Behind a painting arm's hollow roll joint, this part shuts out paint mist and holds the tube through which the gun's hoses pass. Datum: x forward along the roll axis; y left and z up from it.

- Housing face x 90 with a seat of 132 bore, 9 deep. A loose 6 mm guide ring lies at its bottom and must be kept in. Four M4 threads on a 140 circle, at 45°.
- Tube: 55 outside, from x 62 forward. A flange glued round it, 4 thick, has its rear face at x 72 and M4 threads at z ±46. Screws come from behind.
- A 7 mm wire bundle comes from the right at x 70, z 0 and turns forward beside the tube. It passes a foam seal at y −79 to −69. The cap must come off without cutting or unplugging it.
- Hoses tug at the tube. 1,200 a year.

The cap needs a spigot, a tube seat and a hump for wires in one thin shell. That suits a gravity die casting in A356; all its hollows draw along x. Spigot and tube seat are then milled in one set-up, so the tube runs true to the joint.

The spigot is 3 mm long and 0.15 mm under the seat's bore. It fills what the guide ring leaves of the 9 mm and so keeps the ring in. The tube sits in a 55.1 mm bore over 10 mm of length, and two screws through the same thickened oval pull its flange against the inside. A lengthwise tug of the hoses thus goes into the cap.

On the right a hump reaches back to x 42, which gives the wires room to bend forward. A slot 12 mm wide and 27 mm deep, open at the joint face, lets the cap slip off over the bundle.

The model, in CadQuery:

```python
"""Rear cap. The roll axis lies at z 200 here, not at z 0; x and y are as in the brief."""

import math
import cadquery as cq


def polar(radius, angle, centre=(0, 0)):
    return centre[0] + radius * math.cos(math.radians(angle)), centre[1] + radius * math.sin(math.radians(angle))


ROLL_Z = 200
ROLL = (0, ROLL_Z)
STOCK = 3
CLEAR = {3: 3.4, 4: 4.5, 5: 5.5, 6: 6.6, 8: 9, 10: 11, 12: 13.5, 16: 18}
EASY_FIT = 0.15
BARREL_R, BARREL_X = 77, 90
BARREL_BORE = 128
CAP_PCD, CAP_X, CAP_R, CAP_SPIGOT_H = 140, 67, 62, 3
CAP_WALL, CAP_SEAT, TUBE_SCREWS = 5, BARREL_BORE + 4, [(0, ROLL_Z - 46), (0, ROLL_Z + 46)]
CAP_OVAL = [(*TUBE_SCREWS[0], 8), (*ROLL, 34), (*TUBE_SCREWS[1], 8), (*ROLL, 34)]
NOTCH_W = 12
NOTCH_DEPTH = 27
CAP_BOSS = [(-70, ROLL_Z - 23, 8), (-46, ROLL_Z - 23, 8), (-46, ROLL_Z + 23, 8), (-70, ROLL_Z + 23, 8)]
DUCT_X = 44
GUIDE_TUBE_D = 55
GUIDE_TUBE_X = 62
COVER_SEAT = 4


def across(x, centre=(0, 0)):
    """A workplane across the roll axis, looking along +x."""
    return cq.Workplane("YZ", origin=(x, *centre))


def trace(work, rounds, inset=0.0):
    """Draws the rounds (u, v, r), joined by their outer tangents and set in by inset."""
    if len(rounds) == 1:
        u, v, r = rounds[0]
        return work.moveTo(u, v).circle(r - inset)
    normals = []
    for (ua, va, ra), (ub, vb, rb) in zip(rounds, rounds[1:] + rounds[:1]):
        step = complex(ub - ua, vb - va)
        slant = (ra - rb) / abs(step)
        normals.append(step / abs(step) * complex(slant, -math.sqrt(1 - slant * slant)))
    for k, ((u, v, r), before, after) in enumerate(zip(rounds, normals[-1:] + normals, normals)):
        out = -1j * (after - before) / abs(after - before)
        points = [complex(u, v) + (r - inset) * n for n in (before, out, after)]
        start, middle, end = [(p.real, p.imag) for p in points]
        work = work.lineTo(*start) if k else work.moveTo(*start)
        work = work.threePointArc(middle, end)
    return work.close()


def prism(rounds, start, end, draft, edge=0.0, inset=0.0):
    """An outline drawn out towards -x from start to end, narrowing by draft, its far edge rounded."""
    far_inset = inset + (start - end) * math.tan(math.radians(draft))
    near = trace(across(start), rounds, inset)
    solid = trace(near.workplane(offset=end - start), rounds, far_inset).loft(ruled=True)
    return solid.faces("<X").edges().fillet(edge) if edge else solid


parting = BARREL_X + CAP_SPIGOT_H + 1.5
spigot_end = BARREL_X + CAP_SPIGOT_H
floor = CAP_X + CAP_WALL

cap = (
    prism([(*ROLL, BARREL_R)], parting, BARREL_X - 6, 2, 2)
    .union(prism([(*ROLL, CAP_R + 6)], BARREL_X - 2, CAP_X, 12, 5))
    .union(prism(CAP_OVAL, CAP_X + 1, GUIDE_TUBE_X, 5, 1))
    .union(prism(CAP_BOSS, parting, DUCT_X - 2, 1.5, 4))
    .cut(prism([(*ROLL, CAP_R - 1)], parting, floor, 4, 3))
    .cut(prism(CAP_BOSS, parting, DUCT_X + 2, 1.5, 2, inset=4.5))
)
for angle in range(45, 360, 90):
    relief = [(*polar(CAP_PCD / 2, angle, ROLL), 4.8), (*polar(CAP_PCD / 2 + 12, angle, ROLL), 6)]
    cap = cap.cut(prism(relief, BARREL_X - COVER_SEAT, CAP_X, -2))

# spigot end
cap = cap.cut(across(spigot_end, ROLL).rect(190, 190).extrude(STOCK + 0.5))

# spigot
cap = cap.cut(across(BARREL_X, ROLL).rect(190, 190).circle((CAP_SEAT - EASY_FIT) / 2).extrude(CAP_SPIGOT_H))

# tube seat
seat_r, lead = (GUIDE_TUBE_D + 0.1) / 2, 0.5
cap = cap.cut(across(floor, ROLL).circle(seat_r).extrude(GUIDE_TUBE_X - 1 - floor))
cap = cap.cut(prism([(*ROLL, seat_r + lead)], floor, floor - lead, 45))

# tube screws
cap = cap.cut(across(floor).pushPoints(TUBE_SCREWS).circle(CLEAR[4] / 2).extrude(GUIDE_TUBE_X - floor))

# screws
cap = cap.cut(across(BARREL_X, ROLL).polarArray(CAP_PCD / 2, 45, 360, 4).circle(CLEAR[4] / 2).extrude(-COVER_SEAT))

# wire notch
cap = cap.cut(
    across(BARREL_X - NOTCH_DEPTH, ROLL).center(-79, 0).slot2D(18 + NOTCH_W, NOTCH_W).extrude(NOTCH_DEPTH + 1)
)

result = cap
```
